Please design the screw that sets how far a pipette's plunger can rise. Heights are from the top face of a fixed M5 × 0.8 thread in glass-filled plastic, which reaches down to -6.1 mm.

- **Plunger rod:** 2.5 mm thick, running through the screw and guided by it. Its collar comes to rest against the screw's lower end, at -25.1 mm on the lowest setting and -9.1 mm on the highest. Springs press it there with under 10 N.
- **Upper stop:** a ring 3 mm long with a 3.96 mm bore, fitted on the lower end after the screw has gone in from above. It meets the thread's underside at the highest setting.
- **Sleeve:** turns the screw through a 5.62 mm hexagonal hole, 16.2 to 19.2 mm up, and lifts 2 mm while doing so. Torque is 28 N·mm.

The lowest setting needs a firm stop too. Everything is steamed at 121 °C. 10,000 a year.

The screw must slide through its driver while it turns, so its upper part is a 5.5 mm hexagon, 20.5 mm long. That length keeps 2.3 mm engaged at the lowest setting with the sleeve lifted. The hexagon is wider than the M5 thread, so its lower end lands on the fixed thread and forms the bottom stop. That sets the 25.1 mm below it.

The lower end is a 4 mm nose, 3 mm long. It passes the fixed thread from above, then takes the stop ring with 0.04 mm of interference.

Hexagon bar in C360 brass gives the flats for nothing and turns cleanly. Nickel plating protects it in steam.

The hole is 45.6 mm long, so it is drilled from both ends. The upper half, 2.6 mm, guides the rod; the lower half, 2.8 mm, stays clear. At the 4 mm thread root over that wider bore, 28 N·mm gives 28 × 2 / 19.1 = 2.9 MPa in shear.

The model, in build123d:

```python
"""Adjustment screw. z = 0 is its lower end, which lies 25.1 mm under the fixed thread's top face at the lowest setting.
STOP_Z and NUT_TOP are heights from the handle's foot; NUT_TOP is that top face."""

from build123d import *

UP = (Align.CENTER, Align.CENTER, Align.MIN)
CUT = Mode.SUBTRACT
SCREW_D = 5
STROKE_MIN = 0.4
STOP_Z = 30.5
ROD_COLLAR_T = 1.5
NOSE_D = 4
NOSE_L = 3
SCREW_BORE = 2.6
SCREW_RELIEF = 2.8
HEX_AF = 5.5
HEX_L = 20.5
RELIEF_W = 1.85
NUT_TOP = 57.5
SHANK_L = NUT_TOP - (STOP_Z + STROKE_MIN + ROD_COLLAR_T)


def turned(*points, mode=Mode.ADD):
    """Revolves an outline of (radius, height) about z."""
    with BuildSketch(Plane.XZ) as outline:
        Polygon(*points, align=None)
    return revolve(outline.sketch, Axis.Z, mode=mode)


with BuildPart() as p:
    with BuildSketch(Plane.XY.offset(SHANK_L)):
        RegularPolygon(HEX_AF / 2, 6, major_radius=False)
    extrude(amount=HEX_L)
    r, nose = SCREW_D / 2, NOSE_D / 2
    turned((0, 0), (nose - 0.2, 0), (nose, 0.4), (nose, NOSE_L), (r, NOSE_L), (r, SHANK_L - RELIEF_W), (nose, SHANK_L - RELIEF_W), (nose, SHANK_L), (0, SHANK_L))
    Hole(SCREW_BORE / 2)  # guides the rod at the upper end only
    Cylinder(SCREW_RELIEF / 2, (SHANK_L + HEX_L) / 2, align=UP, mode=CUT)

result = p.part
```
